- Drives a small ducted quadcopter. It turns anticlockwise seen from its free side, and blows away from the motor.
- Datum: the motor's top face, z = 0.
- Fixing: a 1.49 mm shaft rises to z = 4.5. Two M2 x 7 screws, 5 mm apart, go 2 mm into the motor.
- It runs in a duct of 52 mm bore. Part of the wall is a cover at 26.2 mm radius.
- The ground is at z = 9.2 on landing.
- Thrust: 0.45 N in hover at about 25,000 rpm, 2 N at most near 53,000 rpm.
- The moulds fill no edge thinner than 0.4 mm.
- 4,000 a year.

Thin blades decide the material: PA6 flows far into a narrow cavity and is tough when a blade strikes something. At 53,000 rpm the pull at a blade's root is about ½ x 1,130 x 5,550² x (0.0254² - 0.0043²) = 11 MPa. Thrust bends it with another 2 / 4 x 15 / (4.5 x 1² / 6) = 10 MPa, which nylon bears.

Four blades reach 50.8 mm, which leaves at least 0.6 mm in the duct and 0.8 mm at the cover. Outboard their pitch is about 50 mm. Thickness falls from 1 mm near the hub to 0.7 mm. Both edges end in 0.4 mm lands, and the mould parts along them, so any flash stays off the aerofoil faces.

The hub is 8.6 mm across and drafted both ways from its middle. It is 5 mm tall, which leaves the M2 x 7 screws their 2 mm of thread. A 1.52 mm bore centres it on the shaft, and the screws drive it through 2.1 mm holes.

The model, in build123d:

```python
"""Propeller CCW."""

from math import hypot, radians, tan
from build123d import *

DRAFT = 1
PROP_D, BLADES, HUB_D, HUB_H, PROP_BORE, PROP_SCREWS, PROP_HOLE = 50.8, 4, 8.6, 5, 1.52, 5, 2.1
BLADE = [(2.5, -0.6, 4.2, 0.9, 2.2, 1.1), (4.5, -1.6, 4.4, 1.5, 1.2, 1), (7, -2.8, 4.6, 2.5, 0.6, 0.9), (9.5, -3.2, 4.7, 3.1, 0.4, 0.8),
         (13, -2.7, 4.7, 3.6, 0.9, 0.75), (17, -1.9, 4.5, 4.1, 1.6, 0.7), (21, -1.1, 4.2, 4.3, 2.1, 0.7), (26, -0.1, 3.9, 4.2, 2.5, 0.7)]
BLADE_LAND, CAMBER = 0.4, 0.05  # the mould parts on a narrow land along both edges
FOIL = [(0.1, 1.1), (0.95, 1.2)]  # share of the chord, and of the thickness, at the two handles of an aerofoil's side
TIP_HEEL, TIP_RAKE, TIP_ROUND = 0.7, (24.8, 2.8), (22.6, 4.4)
BOTTOM = (Align.CENTER, Align.CENTER, Align.MIN)
LEAN = tan(radians(DRAFT))


def upright(angle, origin=(0, 0, 0)):
    """The upright plane that points along an angle."""
    return Plane(origin=origin, x_dir=(*polar(1, angle), 0), z_dir=(*polar(1, angle - 90), 0))


def chord_point(row, share, lift=0):
    """A point of a blade's section: share 0 is the trailing edge and 1 the leading one, lift is above the camber line."""
    r, y0, z0, y1, z1, _ = row
    bow = CAMBER * hypot(y1 - y0, z1 - z0) * 4 * share * (1 - share)
    return Vector(r, y0 + (y1 - y0) * share, z0 + (z1 - z0) * share - bow + lift)


def blade():
    with BuildPart() as part:
        sections = []
        for row in BLADE:
            steep = hypot(row[3] - row[1], row[4] - row[2]) / (row[3] - row[1])  # from a thickness to a height
            handles = [(0, BLADE_LAND), *[(share, part * row[5]) for share, part in FOIL], (1, BLADE_LAND)]
            with BuildLine() as foil:
                sides = [[chord_point(row, share, side * t * steep / 2) for share, t in handles] for side in (1, -1)]
                for points in sides:
                    Bezier(*points)
                Line(sides[0][0], sides[1][0])
                Line(sides[0][-1], sides[1][-1])
            sections.append(Face(foil.wire()))
        loft(sections)
        with BuildSketch(Plane.XY.offset(-1)):  # raked tip
            with BuildLine():
                rake = Line((PROP_D / 2 - 0.05, TIP_HEEL), TIP_RAKE)
                TangentArc(rake @ 1, TIP_ROUND, tangent=rake % 1)
                heel = TangentArc(rake @ 0, (PROP_D / 2 - 1, -0.6), tangent=-(rake % 0))
                Polyline(heel @ 1, (PROP_D / 2 - 1, -2), (PROP_D, -2), (PROP_D, HUB_D), (TIP_ROUND[0], HUB_D), TIP_ROUND)
            make_face()
        extrude(amount=2 * HUB_H, dir=(0, 0, 1), mode=Mode.SUBTRACT)
    return part.part


one_blade = blade()
with BuildPart() as prop:
    with BuildSketch(upright(45)):  # drafted both ways from its middle
        end = HUB_D / 2 - LEAN * HUB_H / 2
        Polygon((0, 0), (end, 0), (HUB_D / 2, HUB_H / 2), (end, HUB_H - 0.2), (end - 0.2, HUB_H), (0, HUB_H), align=None)
    revolve(axis=Axis.Z)
    with PolarLocations(0, BLADES):
        add(one_blade)
    Cylinder(PROP_BORE / 2, HUB_H, align=BOTTOM, mode=Mode.SUBTRACT)
    with GridLocations(PROP_SCREWS, 0, 2, 1):
        Cylinder(PROP_HOLE / 2, HUB_H, align=BOTTOM, mode=Mode.SUBTRACT)

result = prop.part
```
